A hoist's two-stage gear runs in grease outside one side plate. It needs a housing that keeps dirt out and also carries the far bearings of two idler shafts.

Depths are from the plate's outer face, positions from the shaft's axis:
- A 76.2 mm gear turns on the axis, down to 35.7 mm. Two 76.2 mm wheels turn at (0, ±48), from 36.5 to 47.5 mm.
- A bearing plate, 48 x 144 x 6 mm, is fixed inside with its back at 56.7 mm. Its 30 mm bushes at (0, ±48) stick out through the housing.
- The idlers try to twist the housing about the axis with an estimated 180 N m.
- The side plate offers M10 stay bolts at (±58, ±70) and 6 mm dowels at (±60, 0).
- An 18 mm pin at (18, 88) must not slide out of the plate.
- Nothing may stand deeper than 85 mm.

Yearly quantity: 6,000.

Drawn 2.5 mm DC01 gives a light, closed housing with no seam, and the quantity pays for its tools. It is tumbled, and painted yellow after the bearing plate has been welded in.

The house is a slot shape, 86 mm wide with ends centred on the idlers. At the idler wheels it leaves about 1.6 mm round the teeth. That is why its walls slope only 1 degree: over 57 mm they close in by 1 mm, where 8 degrees would take 8 mm and the house would have to grow. Steep walls and this depth take three draws.

Bearings in a sheet housing are only as true as its location. The stay bolts pass through loose 11 mm holes and just clamp; two reamed 6.03 mm holes fit the dowels and set the position. The dowels also take the twist: 180 N m / 0.12 m = 1.5 kN each, or 100 MPa on 6 x 2.5 mm of sheet.

The flat rim covers part of the pin's end and keeps it in.

The part in CadQuery (millimetres):

```python
"""Gear cover. z is the depth from the side plate's outer face.

x runs opposite to the brief's: the plate's outline is mirrored, and the 18 mm pin lies at (-18, 88).
"""

import math
import cadquery as cq

GAP, PLATE, SHEET = 25, 6, 2.5
SIDE = GAP + PLATE
PLATE_RIM = [(-71, 83, 14), (-71, -81, 14), (5, -99, 60), (71, -81, 14), (71, 85, 16), (19, 114, 26)]
STAYS = [(x, y) for x in (-58, 58) for y in (-70, 70)]
GEAR_HOUSE_R = 43
DOWELS = [(60, 0), (-60, 0)]
DOWEL_D = 6
RACE_END = 34
MODULE = 3
PINION = (8, 0.3, 0.83)
WHEEL = (24, -0.3, 1)
LOAD_GEAR_W = 32
WHEEL_W = 11
CENTRES = MODULE * (PINION[0] + WHEEL[0]) / 2
IDLERS = [(0, CENTRES), (0, -CENTRES)]
BUSH_D = 30
BUSH_FLANGE = 3
LOAD_GEAR_Z = -RACE_END - 0.7
SHEAVE_END = LOAD_GEAR_Z - LOAD_GEAR_W
WHEEL_Z = SHEAVE_END - 0.8
SEAT_Z = WHEEL_Z - WHEEL_W
JOURNAL_Z = SEAT_Z - 0.2 - BUSH_FLANGE
GEAR_HOUSE_H = -JOURNAL_Z + PLATE - SIDE


def outline(corners, height):
    """A prism on a polygon of corners (x, y, radius)."""
    body = cq.Workplane("XY", origin=(0, 0, -1)).polyline([c[:2] for c in corners]).close().extrude(height)
    for x, y, radius in corners:
        body = body.edges("|Z").edges(cq.selectors.NearestToPointSelector((x, y, height / 2 - 1))).fillet(radius)
    return body


def gear_cover_side(inside, taper=1):
    """The outer or the inner side of a drawn cover, as a solid on a slab."""
    slope, foot = math.radians(taper), SHEET * (not inside)
    r = GEAR_HOUSE_R
    if inside:
        r -= SHEET * (1 / math.cos(slope) - math.tan(slope))
    return (
        cq.Workplane("XY", origin=(0, 0, foot))
        .slot2D(2 * CENTRES + 2 * r, 2 * r, 90)
        .extrude(GEAR_HOUSE_H, taper=taper)
        .faces(">Z")
        .edges()
        .fillet(2 * SHEET + foot)
        .union(cq.Workplane("XY", origin=(0, 0, foot - 10)).box(300, 340, 20))
        .edges(cq.selectors.BoxSelector((-100, -120, foot - 1), (100, 120, foot + 1), boundingbox=True))
        .fillet(3 * SHEET - foot)
    )


GEAR_COVER_RIM = [(-x, y, r) for x, y, r in PLATE_RIM]
GEAR_COVER_HOLES = [(11, STAYS), (BUSH_D + 0.6, IDLERS), (DOWEL_D + 0.03, DOWELS)]

cover = gear_cover_side(False).cut(gear_cover_side(True))
cover = cover.intersect(outline(GEAR_COVER_RIM, 2 * GEAR_HOUSE_R))
for d, places in GEAR_COVER_HOLES:
    cover = cover.cut(
        cq.Workplane("XY", origin=(0, 0, -1)).pushPoints(places).circle(d / 2).extrude(2 * GEAR_HOUSE_R)
    )

result = cover
```
